A split core current transformer has a coil on each leg of its steel U, and we need one former, usable on either leg, that carries 100 turns of 1.4 mm enamelled wire and insulates them from the bare steel. Taking the coil's middle as datum, it slides over a core of 12 x 18 mm (up to 12.4 x 18.5 mm as made), in a space 27.5 x 29.2 mm, between rubber cushions 51.7 mm away at each end that give 0.5 mm; both sleeved wire ends leave at the same end, 4 mm either side of the centreline, and 0.25 mm tape over the winding must run on at the same height for 12 mm past each end of it. The coil carries 5 A continuously in air up to 50 °C and about 150 A for one second in a fault, and we need 40,000 formers a year.

Both wire ends leave at one end, so the winding needs an even number of layers. Two layers of 50 turns between flanges 78 mm apart give each turn 1.56 mm, enough for the wire and its enamel. The flanges stand 3 mm above the tube to contain both layers. A second pair, 102 mm over its outer faces, carries the tape 12 mm past the winding.

I mould it in PBT-GF30 V0. A fault puts 150 / 1.54 = 97 A/mm² in the wire, a rise of roughly 60 K in one second, which PBT stands.

The mould parts along the tube, and two side cores meet mid-bore. The bore is 19 x 13 mm there, to pass the largest core, and widens to 19.9 x 13.9 mm at the ends. One core with the same 0.5° draft, drawn from one end, would leave only 0.7 mm of wall at its wide end.

Start and finish have separate 2.6 mm slots under the tape. Both broad faces have them, so the part goes on either way round.

The model, in build123d:

```python
"""Bobbin."""

from math import radians, tan
from build123d import *

DRAFT = 1
RIB_DRAFT = 0.5
CORE_T = 12
CORE_W = 18
COIL_L = 78
COIL_T = 3
TUBE_W, TUBE_H, TUBE_R, BORE_PLAY = 22.2, 16.2, 1.5, 1
FLANGE_W, FLANGE_H, FLANGE_R = TUBE_W + 2 * COIL_T, TUBE_H + 2 * COIL_T, TUBE_R + COIL_T
BOBBIN_L, FLANGE_T, LEAD_SLOT, LEAD_Z = 104, 1.5, 2.6, 4
COIL_WRAP_L = 102  # length of the tape, which runs on over the outer flanges
BOTH = (-1, 1)


def bobbin_bore():
    """Half the bore, narrowing from the -y end to the middle."""
    wider = BORE_PLAY + BOBBIN_L * tan(radians(RIB_DRAFT))
    with BuildPart() as bore:
        with BuildSketch(Plane.XZ.offset(BOBBIN_L / 2)):
            Rectangle(CORE_W + wider, CORE_T + wider)
        extrude(amount=-BOBBIN_L / 2, taper=RIB_DRAFT)
    return bore.part


bore = bobbin_bore()
with BuildPart() as bobbin:
    with BuildSketch():
        with Locations([(0, s * pitch / 2) for s in BOTH for pitch in (COIL_L + FLANGE_T, COIL_WRAP_L - FLANGE_T)]):
            Rectangle(FLANGE_W, FLANGE_T)
    extrude(amount=FLANGE_H / 2, taper=RIB_DRAFT)
    fillet(bobbin.edges().group_by(Axis.Z)[-1].filter_by(Axis.Y), FLANGE_R)
    with BuildSketch(Plane.XY.offset(FLANGE_H / 2)):  # start and finish each have a slot of their own
        with GridLocations(2 * LEAD_Z, 0, 2, 1):
            Rectangle(LEAD_SLOT, BOBBIN_L)
    extrude(amount=-FLANGE_H / 2, taper=DRAFT, mode=Mode.SUBTRACT)
    with BuildPart() as tube:
        with BuildSketch():
            Rectangle(TUBE_W, BOBBIN_L)
        extrude(amount=TUBE_H / 2, taper=RIB_DRAFT)
        fillet(tube.edges().group_by(Axis.Z)[-1].filter_by(Axis.Y), TUBE_R)
    mirror(about=Plane.XY)
    with PolarLocations(0, 2):
        add(bore, mode=Mode.SUBTRACT)

result = bobbin.part
```
